- Carries the bending moment of a soft air bellows into the sliding carriage behind it.
- Datum: underside of the bellows, at the middle of its end rib; x away from the rib, y across, z up.
- Carriage: top face at z 0, 12 wide, two M2 threads at x 15.3, y ±4. The screws stand on Ø6 washers.
- End rib: soft, hollow, 46 wide and 23.7 high; it leans 5° away from the carriage. The part is fixed to it for good.
- An air duct of Ø3.2 passes through the rib along x at y 9, z 5.4. It needs 1 mm of soft wall all round.
- Load: 1.55 N m of bending at 2.5 bar, either end held.
- No sharp corners against the elastomer.
- 20 a year.

A soft tab would fold under 1.55 N m, so a metal angle reaches into the rib and spreads the moment over a bonded upright 15 mm high and 31 mm wide. The upright leans 5° with the rib.

The air duct crosses it, so the upright is forked there, 5.4 mm wide, through the bend. That leaves 25.6 mm of width. At 2 mm thick this has 25.6 × 2²/6 = 17 mm³ and sees about 91 MPa, against a yield of 160 for 5052-H32. The edges of the screw holes see more, an estimated 145 MPa, so thinner sheet is out.

5052 bends cold at an inner radius equal to its thickness. Laser cutting, one bend and deburring make the whole part. The foot reaches 22.8 mm from the rib's middle, with 7.5 mm cropped off its rear corners, which carry nothing. The corners at the upright's top, at the foot's end and where the crop meets the foot's sides are rounded by 1 mm. Deburring also rounds the sheet's long edges by 0.3 mm, since left sharp they would cut into the elastomer. The fork's two inner corners are cut to the same radius.

The part in CadQuery (millimetres):

```python
"""Rear anchor."""

import math
import cadquery as cq

M2_CLEAR = 2.4
GUIDE_BLOCK_HOLES = 8.0
GUIDE_BLOCK_AT = -15.3
FIRST_RIB = 5.0
INLET_Y = -9.0  # beside the rear anchor's screws, which stay in reach of the key
ANCHOR_CORNER = 1.0
ANCHOR_EDGE = 0.3  # radius on the sheet's long edges, and in the fork's inner corners
UPRIGHT_AT = 2.75
UPRIGHT_H = 15.0
REAR_ANCHOR = (22.8, 31.0, -INLET_Y, 2.0)
REAR_CHAMFER = 7.5  # on the corners of the rear foot, which carry nothing
FORK_W = 5.4
FORK_END = 5.4
BLOCK_XS = (-GUIDE_BLOCK_HOLES / 2, GUIDE_BLOCK_HOLES / 2)
RUNNER_BLOCK_HOLES = [(0, y) for y in BLOCK_XS]
REAR_HOLES = [(x - GUIDE_BLOCK_AT, y) for x, y in RUNNER_BLOCK_HOLES]


def upright(lean, out, height):
    """A point of an anchor's upright: so far outward of its outer face, at this height above the foot's underside."""
    return ((UPRIGHT_AT + out) / math.cos(math.radians(lean)) - height * math.tan(math.radians(lean)), height)


def fork_gap(at):
    return (
        cq.Workplane("XY")
        .box(2 * FORK_END, FORK_W, 3 * UPRIGHT_H)
        .translate((0, at, 0))
    )


lean = FIRST_RIB

length, width, fork, sheet = REAR_ANCHOR
inner, outer = upright(lean, 0, sheet), upright(lean, -sheet, 0)
top = upright(lean, 0, UPRIGHT_H)
across = (-sheet * math.cos(math.radians(lean)), -sheet * math.sin(math.radians(lean)))

angle = (
    cq.Workplane("XZ")
    .polyline([outer, (length, 0), (length, sheet), inner, top, (top[0] + across[0], top[1] + across[1])])
    .close()
    .extrude(width / 2, both=True)
    .edges(cq.selectors.NearestToPointSelector((inner[0], 0, inner[1])))
    .fillet(sheet)
    .edges(cq.selectors.NearestToPointSelector((outer[0], 0, outer[1])))
    .fillet(2 * sheet)
    .cut(fork_gap(fork))
)
angle = angle.edges("|Z").edges(">X").chamfer(REAR_CHAMFER)
angle = (
    angle.edges()
    .filter(
        lambda e: abs(e.Length() - sheet) < 0.01
        and (e.Center().x > length - REAR_CHAMFER - 0.1 or e.Center().z > UPRIGHT_H - 1)
    )
    .fillet(ANCHOR_CORNER)
)
angle = angle.edges("|Z").edges("<X").fillet(ANCHOR_EDGE)  # the fork's inner corners
# the long edges, which bound the faces that the laser cuts; only edges across the sheet are as long as it is thick
angle = (
    angle.faces()
    .filter(lambda face: any(abs(e.Length() - sheet) < 0.01 for e in face.Edges()))
    .edges()
    .filter(lambda e: abs(e.Length() - sheet) > 0.01)
    .fillet(ANCHOR_EDGE)
)

screw_holes = cq.Workplane("XY").pushPoints(REAR_HOLES).circle(M2_CLEAR / 2).extrude(UPRIGHT_H, both=True)

result = angle.cut(screw_holes)
```
